Design one blade of a two-bladed folding propeller that turns clockwise, seen from above. The propeller is 762 mm across with a pitch of 229 mm.

- The blade turns on an upright 8 mm shoulder screw, 36 mm from the shaft.
- Between the hub's faces there is 8 mm. Two 0.5 mm washers of 22 mm diameter and a wave spring of 0.7 mm working height share it with the blade.
- The hub's solid middle ends 18 mm from the shaft. The blade must swing at least 100 degrees both ways past it.

At peak each blade lifts 75 N at 4,300 rpm. Spin pulls it straight. It meets rain, grit and temperatures from -10 to 45 °C, and blades must match closely enough to be paired by their moment about the shaft. Two aircraft rotors turn this way, so we need 240 a year.

A twisted, cambered shape that must repeat closely suits a mould. I choose PA6 with 30% glass, for stiffness.

The root is an eye of 28 mm diameter, 6.3 mm thick, which is what the washers and spring leave. It clears the hub's middle by 4 mm. The bore is 8.2 mm.

The blade reaches 345 mm from its pivot. The chord grows to 60 mm and narrows to 12 mm at the tip, while the thickness falls from 5.9 to 1.5 mm. From about 15 degrees near the widest chord, the twist eases to 5 degrees at the tip, as the pitch asks. The edges keep 0.9 mm, so that the mould fills.

About 58 g outside the eye, centred 186 mm from the shaft, pulls with 2.2 kN. Over the 108 mm² or so just outside the eye that is 20 MPa. Lift also bends the root, which needs a spin test.

The eye's rim slopes to a parting line at mid-height, and a 0.4 mm flat takes the gate.

The model, in build123d:

```python
"""Blade CW. The origin is on the pivot screw's axis, 36 mm from the shaft, at the eye's mid-height; the tip points to +X."""

import functools
from build123d import *

PROP_D, PIVOT_R, PIVOT_D = 762, 36, 8
EYE_D = 28
EYE_T = 6.3
BLADE_LAND = 0.9
GATE_FLAT = 0.4
BLADE_ROWS = [(2, 12.5, 0, -12.5, 0, 5.9, 0), (10, 12.5, 0.1, -12.5, 0.1, 5.9, 0), (18, 13, 0.8, -13.5, -0.3, 5.8, 0.1), (30, 15, 3, -19, -3, 5.4, 0.6),
              (45, 18, 5.5, -27, -7, 5, 1.6), (65, 20, 6.5, -34, -10.5, 4.8, 2.6), (95, 21, 6, -37, -10, 4.5, 3.2), (135, 20, 5.6, -37, -6.5, 4.1, 3.3),
              (180, 19, 6.2, -34, -2.7, 3.7, 3.1), (225, 17, 7.6, -31, 0.9, 3.2, 2.8), (270, 14, 9.5, -27, 4.6, 2.7, 2.4), (305, 10, 11, -23, 7.5, 2.3, 1.9),
              (330, 4, 12, -20, 9.6, 1.9, 1.3), (PROP_D / 2 - PIVOT_R, -5, 12.4, -17, 11.3, 1.5, 0.6)]
ADD, CUT = Mode.ADD, Mode.SUBTRACT


def posts(d, points, z0, z1, mode=ADD):
    with Locations(*[(x, y, (z0 + z1) / 2) for x, y in points]):
        Cylinder(d / 2, abs(z1 - z0), mode=mode)


def polygon(points, plane=Plane.XY, corner=0):
    with BuildSketch(plane) as sketch:
        Polygon(*points, align=None)
        if corner:
            fillet(sketch.vertices(), corner)
    return sketch.sketch


def turned(outside, inside=None, mode=ADD):
    """Revolves (radius, z) points about Z; both lists rise in z."""
    inside = inside or [(0, outside[0][1]), (0, outside[-1][1])]
    revolve(polygon(outside + inside[::-1], Plane.XZ), Axis.Z, mode=mode)


AEROFOIL = [(0, 0), (0.05, 0.5), (0.14, 0.83), (0.3, 1), (0.5, 0.9), (0.75, 0.53), (1, 0)]


def blade_section(row, hand):
    x, lead_y, lead_z, trail_y, trail_z, thickness, camber = row
    upper, lower = ([(hand * (lead_y + (trail_y - lead_y) * t),
                      lead_z + (trail_z - lead_z) * t + 4 * camber * t * (1 - t) + side * (BLADE_LAND + (thickness - BLADE_LAND) * share) / 2)
                     for t, share in AEROFOIL] for side in (1, -1))
    with BuildSketch(Plane.YZ.offset(x)) as sketch:
        with BuildLine():
            for points in (upper, lower):
                add(Edge.make_spline([Vector(p) for p in points], parameters=[t ** 0.8 for t, _ in AEROFOIL]))
            Line(upper[0], lower[0])
            Line(upper[-1], lower[-1])
        make_face()
    return sketch.sketch


@functools.cache
def blade(hand):
    r, h = EYE_D / 2, EYE_T / 2
    with BuildPart() as piece:
        loft([blade_section(row, hand) for row in BLADE_ROWS])
        turned([(r - 0.1, -h), (r, 0), (r - 0.1, h)])
        extrude(polygon([(-EYE_D, -h), (GATE_FLAT + 0.05 - r, -h), (GATE_FLAT - r, 0), (GATE_FLAT + 0.05 - r, h), (-EYE_D, h)], Plane.XZ), r, both=True, mode=CUT)
        posts(PIVOT_D + 0.2, [(0, 0)], -h, h, CUT)
    return piece.part


result = blade(-1)
```
